Please design the middle section of the base's top for a drink mixing machine. One is needed.

Datum: the bay's centre line and the base's front face. Neighbouring decks, 3 mm thick, meet it at ±118 mm. The front and rear walls' inner faces are at 3 and 268 mm; both walls are 3 mm thick. Their notches take 25 mm tabs that start at -112 and 80 in front, and at -112, -52, -2 and 80 at the rear.

The glass bay is 115 mm wide and must be open from the front to 122 mm, where the deck stops the glass. The bay's 3 mm sides stand outside that width and have 25 mm tabs upward, starting at 25, 77, 129 and 181 mm. A column 206 mm wide passes through from 227 to 259 mm. Ribs support the deck at ±100 to 103 mm. Strips 20 mm wide are glued under both seams, centred on them, and a console's 3 mm side is glued on top at -62 to -59 mm, from 18 to 159 mm.

It bears 10 N beside the bay and gets splashed with drinks.

The piece is a flat plate with many openings, so I laser-cut it from 3 mm birch plywood and varnish it against splashes, with the glue faces taped off.

The bay's opening is 115 mm wide and ends in a straight edge at 122 mm, which a glass of any width can rest against. The liner's tabs get slots 25.2 x 3.2 mm. The front two on each side open into the bay's cut-out, so there the tabs close the edge themselves.

The column passes through one window, 206.2 x 32.2 mm. That leaves only 8.9 mm of deck behind it, which four tabs tie to the rear wall. In front, one tab on each side of the bay holds the deck to the front wall.

Between bay side and rib the deck spans about 40 mm, so 10 N is a light load for this thickness.

CAD program (OpenSCAD, mm):

```openscad
// Middle deck. x = 0 is the middle of the base, so the bay's centre line lies at x = 21; y = 0 is the base's front face, and z = 0 the deck's underside.

$fn = 96;

T = 3;
PLAY = 0.2;  // a notch is this much longer than its tab
TAB = 25;
DEPTH = 271;
MID = 21;  // the centre line of bay and column
DECK_SEAMS = [MID - 118, MID + 118];
LONG_TABS = [-241, -191, -141, -91, -31, 19, 101, 151, 216];
BAY_W = 115;
BAY_OPEN = 122;
BAY_LEFT = MID - BAY_W / 2;
BAY_RIGHT = MID + BAY_W / 2;
BAY_TOP_TABS = [25, 77, 129, 181];
COLUMN_W = 206;
COLUMN_FRONT = 227;
COLUMN_BACK = COLUMN_FRONT + 32;
COLUMN_LEFT = MID - COLUMN_W / 2;
COLUMN_RIGHT = MID + COLUMN_W / 2;

DECK_BACK_TABS = [for (x = LONG_TABS) if (x > DECK_SEAMS[0] && x < DECK_SEAMS[1]) x];
DECK_FRONT_TABS = [for (x = DECK_BACK_TABS) if (x < BAY_LEFT || x > BAY_RIGHT) x];

module patch(x0, x1, y0, y1) {
    translate([x0, y0]) square([x1 - x0, y1 - y0]);
}

// Tabs one thickness wide, from the edge on; their spans run along x.
module tabs(starts, edge) {
    for (x = starts) patch(x, x + TAB, edge, edge + T);
}

// Notches for upright tabs; their spans run along y.
module slots(starts, edge) {
    for (y = starts)
        patch(edge - PLAY / 2, edge + T + PLAY / 2, y - PLAY / 2, y + TAB + PLAY / 2);
}

module base_plan() {
    patch(DECK_SEAMS[0], DECK_SEAMS[1], T, DEPTH - T);
    tabs(DECK_FRONT_TABS, 0);
    tabs(DECK_BACK_TABS, DEPTH - T);
}

linear_extrude(height = T)
    difference() {
        base_plan();
        patch(BAY_LEFT, BAY_RIGHT, 0, BAY_OPEN);
        slots(BAY_TOP_TABS, BAY_LEFT - T);
        slots(BAY_TOP_TABS, BAY_RIGHT);
        patch(COLUMN_LEFT - PLAY / 2, COLUMN_RIGHT + PLAY / 2, COLUMN_FRONT - PLAY / 2, COLUMN_BACK + PLAY / 2);
    }
```
